Inside a prosthetic foot two flat springs lie on each other and are bolted together at two places; this part takes the bolt's thread and also keeps the springs in line. From the face where they meet, the upper spring is 7 mm thick and the lower 6, both with an 8 mm reamed hole, and the lower one's underside is countersunk at 90 degrees to 15 mm. An M6 bolt comes from above through a washer on the upper spring, ends 2 mm below the meeting face and clamps with 6.7 kN. Nothing may stand out underneath, where a soft insole lies close, yet it must be held from there against turning. Sweat reaches it, and 1,200 are needed a year.

A countersunk head with a long sleeve does both jobs. The 14 mm head sinks into the countersink and stops 0.2 mm inside the spring's underside. The sleeve, 7.92 mm across, fits both reamed holes with 0.08 mm of play and ends 1 mm short of the upper spring's top, so the washer clamps the springs and never lands on the sleeve.

The bolt has 8 mm of thread in it. Round an M6 thread the sleeve keeps less than 1 mm of wall, some 21 mm² of section: 6.7 kN gives 320 MPa. Soft stainless would yield near that, so it is 420, turned from bar bought at 32 HRC and passivated. A slot 2.4 mm wide and 1.2 deep takes a screwdriver from below, and leaves the head flush.

CAD program (CadQuery, mm):

```python
"""Sleeve nut. A countersunk sleeve with a slot for a screwdriver; nothing of it stands under the heel spring, the lower of the two.

Its origin is the middle of the slotted face, 5.8 below the face where the springs meet; z runs up the sleeve.
"""

import cadquery as cq

HEEL_T_LAND = 6
BOLT_D = 6
NUT_HOLE, NUT_PLAY, NUT_TOP = 8, 0.08, 6  # each nut's sleeve stands in a reamed hole of both springs, and keeps them in line
NUT_HEAD, NUT_RIM, NUT_SINK, NUT_SLOT, NUT_SLOT_DEPTH = 14, 0.3, 15, 2.4, 1.2  # its head lies just under flush in a countersink of 90 degrees
EDGE_BREAK = 0.3
NUT_FACE = (NUT_SINK - NUT_HEAD) / 2 - NUT_RIM - HEEL_T_LAND  # height of the nut's slotted face, like NUT_TOP, from the face where the springs meet
NUT_L = NUT_TOP - NUT_FACE


def nut_contour():
    """The turned outside in r and z, from the slotted face: rim, cone and sleeve."""
    head, sleeve = NUT_HEAD / 2, (NUT_HOLE - NUT_PLAY) / 2
    return [(head, 0), (head, NUT_RIM), (sleeve, NUT_RIM + head - sleeve), (sleeve, NUT_L - EDGE_BREAK), (sleeve - EDGE_BREAK, NUT_L)]


bore = BOLT_D / 2
nut = (
    cq.Workplane("XZ")
    .polyline([*nut_contour(), (bore + EDGE_BREAK, NUT_L), (bore, NUT_L - EDGE_BREAK), (bore, EDGE_BREAK), (bore + EDGE_BREAK, 0)])
    .close()
    .revolve(360, (0, 0, 0), (0, 1, 0))
    .cut(cq.Workplane("XY").box(2 * NUT_HEAD, NUT_SLOT, NUT_SLOT_DEPTH, centered=(True, True, False)))
)

result = nut
```
